The cutting drum's gearmotor, 100 kg, stands on a 100 mm square tube that runs across the machine. It needs a seat that also lets the fitter tension the chain.

Origin at the tube's centreline; x along the tube, y square to it, toward the drum.
- Foot: 230 × 280 mm (x by y), four M16 bolts at 170 × 230 mm.
- With a new chain the foot's centre is at y = +25. It must be able to move at least 52 mm away from the drum, and 4 mm toward it to slip the chain on.
- A 12 mm thick tensioning lug will be fixed on top of the seat, from y = 173 to 185.
- A wall stands 135 mm from the centre in x.

The chain pulls down toward the drum at 62° to the horizontal, with up to 3.7 kN. It acts at x 232 (beyond the wall), y 86 and 192 mm above the seat. 60 a year.

A flat plate with slots does the job, and a laser cuts outline and slots in one go. It is S235, 12 mm thick, and gets welded to the tube.

The four slots are 17 mm wide and let the bolts move 58 mm along y, which covers the 52 mm of take-up and the 4 mm of slack. They begin 77.5 mm from the tube's centreline, so nuts and washers clear the tube's side at 50 mm and a spanner gets in. The plate is 380 mm long, which puts 5 mm of metal beyond the tensioning lug, and 240 mm wide, which keeps 15 mm to the wall.

The chain pulls outside the foot, so the corner bolt nearest to it presses hardest, with about 4.4 kN up to 94 mm from the tube. Carried by half the plate's width, 120 × 12 mm, that is about 145 MPa. The corners are rounded to 10 mm.

The model, in CadQuery:

```python
"""Motor base."""

import cadquery as cq

CLEAR = {3: 3.4, 4: 4.5, 5: 5.5, 6: 6.6, 8: 9, 10: 11, 12: 13, 14: 15.5, 16: 17, 20: 20.5}
CASE_LENGTH = 260
BASE_T = 12
FOOT_HOLES = (230, 170)
BASE_LENGTH = 380
CHAIN_TAKE_UP = 58

base = (
    cq.Workplane("XY")
    .box(CASE_LENGTH - 20, BASE_LENGTH, BASE_T, centered=(True, True, False))
    .edges("|Z")
    .fillet(10)
    .faces(">Z")
    .workplane(origin=(0, 0, 0))
    .rarray(FOOT_HOLES[1], FOOT_HOLES[0], 2, 2)  # the gearmotor slides to tension its chain
    .slot2D(CHAIN_TAKE_UP + CLEAR[16], CLEAR[16], 90)
    .cutThruAll()
)

result = base
```
